Design the upright rim that closes the rear half of a vehicle's floor and gives its covers something to screw to. Datum: vehicle centre, x aft, z from the floor.

The covers are 1.5 thick. Their outside runs from the side (y = 410) at x = 445 to the end wall (x = 575) at y = 160, on both sides. The rim supports side and slanted covers, and stays 1 clear of the end wall. The 5 mm base plate lies from z = 25 to 30 and is welded inside it.

The covers need M5 threads at z = 49: at x = 290 on each side, and on each slanted wall 68 from its rear corner. Removable strips beside the wheels end at x = 99, with tongues 12 high to x = 107, centred on z = 42.5. A battery 390 wide, its underside at z = 42, must slide straight out aft. A floor step under one caster twists the frame. 200 a year.

One strip of 3 mm S235, 35 high, goes round the whole tail, so the base plate gets a continuous stiff edge. At 200 a year I laser the strip flat with all its holes, roll the two rear corners to a radius of 40 and fold the side corners.

The battery decides the rear. There the strip is cut down to z = 41, one below the battery, over an opening about 404 wide that reaches 50 along each slanted wall. Only 16 mm of height is left as a sill. It is the weak place when the frame twists, at an estimated 110 MPa still to be tested, so its corners are rounded by 8.

The front ends stop at x = 100. Each has a notch 8 deep and 14 high for the wheel strip's tongue, with 1 mm of play above and below. Three millimetres is too thin for a good M5 thread, so the four cover holes are 6.4, for pressed-in nuts.

The model, in FreeCAD:

```python
"""Tail skirt."""

import FreeCAD as App
import Part
from FreeCAD import Vector
from math import hypot, sin, tan

HALF_L, HALF_W, SIDE_X, NOSE_Y = 575, 410, 445, 160  # the octagon
COVER_T = 1.5
SIDE_SCREW_X = (-290, 0, 290)
SIDE_SCREW_Z = 49
TAIL_SCREW_ALONG = 68  # beside the battery's way out
BRACKET_T = 2
BASE_Z, BASE_T, SKIRT_T, SKIRT_H, SKIRT_R, END_PLAY = 25, 5, 3, 35, (40, 6), 1
FLOOR = BASE_Z + BASE_T
RIB_H = 40
RIB_TOP = FLOOR + RIB_H
SKIRT_GAP = 200
TONGUE_L = 8
TONGUE_H = 14
RUNNER_T = 10
BATTERY_Z = FLOOR + BRACKET_T + RUNNER_T
SILL_Z, SILL_ALONG, SILL_R = BATTERY_Z - 1, 50, 8  # the tail skirt is cut down, so that the battery slides straight out
CLINCH_HOLE = {4: 5.4, 5: 6.4}


def both_sides(points):
    """The points, then their images across y = 0 in reverse order."""
    return [*points, *[(p[0], -p[1], *p[2:]) for p in reversed(points)]]


def outline(points, z):
    """The face at height z within lines through (x, y) or (x, y, corner radius)."""
    spots, steps = [Vector(p[0], p[1], z) for p in points], []
    for k, (point, here) in enumerate(zip(points, spots)):
        if len(point) < 3:
            steps.append((here,))
            continue
        back = (spots[k - 1] - here).normalize()
        on = (spots[(k + 1) % len(spots)] - here).normalize()
        half = back.getAngle(on) / 2
        reach = point[2] / tan(half)
        middle = (back + on).normalize() * (point[2] / sin(half) - point[2])
        steps.append((here + back * reach, here + middle, here + on * reach))
    edges = []
    for step, following in zip(steps, steps[1:] + steps[:1]):
        if len(step) == 3:
            edges.append(Part.Arc(*step).toShape())
        edges.append(Part.LineSegment(step[-1], following[0]).toShape())
    return Part.Face(Part.Wire(edges))


FACET_L = hypot(HALF_L - SIDE_X, HALF_W - NOSE_Y)
FACET_N = ((HALF_W - NOSE_Y) / FACET_L, (HALF_L - SIDE_X) / FACET_L)


def on_facet(inset, x=None, y=None):
    """The point with that x or y on the slanted wall, moved in by inset."""
    reach = HALF_L * FACET_N[0] + NOSE_Y * FACET_N[1] - inset
    return (x, (reach - x * FACET_N[0]) / FACET_N[1]) if y is None else ((reach - y * FACET_N[1]) / FACET_N[0], y)


def along_facet(inset, distance):
    return HALF_L - distance * FACET_N[1] - inset * FACET_N[0], NOSE_Y + distance * FACET_N[0] - inset * FACET_N[1]


def nose_corner(inset):
    return on_facet(inset, x=HALF_L - inset)


def side_corner(inset):
    return on_facet(inset, y=HALF_W - inset)


def facet(side, z, distance, inset):
    """A point on the slanted wall and the outward normal there."""
    x, y = along_facet(inset, distance)
    return Vector(x, side * y, z), Vector(FACET_N[0], side * FACET_N[1], 0)


def skirt_corner(inset):
    """The hood's facets seat on the frame, and its end walls stand clear of it."""
    return on_facet(inset, x=HALF_L - END_PLAY - inset)


SIDES = (-1, 1)  # left, right


def skirt_line(inset, extra_radius=0):
    """One face of the folded sheet, from end to end round the nose."""
    return both_sides([
        (SKIRT_GAP / 2, HALF_W - inset),
        (*side_corner(inset), SKIRT_R[1] + extra_radius),
        (*skirt_corner(inset), SKIRT_R[0] + extra_radius),
    ])


HOOD_SEATS = [(Vector(SIDE_SCREW_X[-1], s * (HALF_W - COVER_T), SIDE_SCREW_Z), Vector(0, s, 0)) for s in SIDES]
TAIL_SKIRT_SEATS = HOOD_SEATS + [facet(s, SIDE_SCREW_Z, TAIL_SCREW_ALONG, COVER_T) for s in SIDES]
SKIRT_MIDDLE = BASE_Z + SKIRT_H / 2

outer = skirt_line(COVER_T, SKIRT_T)
inner = skirt_line(COVER_T + SKIRT_T)
skirt = outline(outer + inner[::-1], BASE_Z).extrude(Vector(0, 0, SKIRT_H))

# the ends are notched, which leaves a tongue above and below
notch_l = SKIRT_GAP + 2 * TONGUE_L
skirt = skirt.cut(Part.makeBox(notch_l, 2 * HALF_W, TONGUE_H, Vector(-notch_l / 2, -HALF_W, SKIRT_MIDDLE - TONGUE_H / 2)))

# the sill reaches so far along both facets
way_out = both_sides([along_facet(4 * SKIRT_T, SILL_ALONG), along_facet(0, SILL_ALONG), nose_corner(0)])
skirt = skirt.cut(outline(way_out, SILL_Z).extrude(Vector(0, 0, RIB_TOP - SILL_Z)))

# the short edges across the sheet, at both ends of the sill
sill_ends = [e for e in skirt.Edges if abs(e.CenterOfMass.z - SILL_Z) < 0.1 and abs(e.Length - SKIRT_T) < 0.01]
skirt = skirt.makeFillet(SILL_R, sill_ends)

for point, normal in TAIL_SKIRT_SEATS:
    skirt = skirt.cut(Part.makeCylinder(CLINCH_HOLE[5] / 2, SKIRT_T, point, normal * -1))

result = skirt
Part.show(result)
```
